Job: clamp the outer ring of a motor's front bearing into its shield, from the inside of the motor.

The bearing is 45 x 100 x 25. Take its rear face as zero. The shield's hub round it is 130 mm across and ends 0.15 mm short of that face. Four 6.6 mm holes run through the hub on a 57.5 mm radius at 45°. Their M6 screws come from the outside, and their tips reach 7 mm behind zero. Once the rotor is in, nobody can reach the inner side with a tool. The bearing's seal, up to 85 mm across, must stay free, and so must the 56 mm shaft collar. The winding starts 12 mm behind zero.

The shaft has no rated thrust, but when the motor is stood on end, rotor and coupling hang on the bearing with about 150 N. It is dry inside, near 95 °C. 10,000 a year.

Once the rotor is in, nobody can hold a nut on the inner side, so the ring is the nut: it has four M6 threads of its own. At 6.35 mm thick it gives them slightly more than one diameter of length, enough in mild steel for an M6 screw, and leaves over 5 mm to the winding.

The bore is 88 mm. It bears on the outer 6 mm of the bearing, less the ring's rounded edge, and clears the seal and the collar. The outside matches the hub at 130 mm. Because the bearing stands 0.15 proud, the screws load the bearing first, and 150 N of hanging weight is small against their clamping force.

It is a plain flat ring, so it is blanked from S235 plate and tapped in a jig. Zinc keeps it from rusting in store.

The model, in build123d:

```python
"""Bearing retainer."""

import math
from build123d import *

FRONT_HUB_D = 130
RETAINER_BORE = 88
RETAINER_T = 6.35
RETAINER_R = 57.5


def polar(r, degrees):
    return r * math.cos(math.radians(degrees)), r * math.sin(math.radians(degrees))


def circle_of(r, count, first=45):
    return [polar(r, first + 360 / count * k) for k in range(count)]


RETAINER_SCREWS = circle_of(RETAINER_R, 4)

with BuildPart() as retainer:
    with BuildSketch():
        Circle(FRONT_HUB_D / 2)
        Circle(RETAINER_BORE / 2, mode=Mode.SUBTRACT)
    extrude(amount=RETAINER_T)
    with Locations(*RETAINER_SCREWS):
        Hole(6 / 2)  # M6

result = retainer.part
```
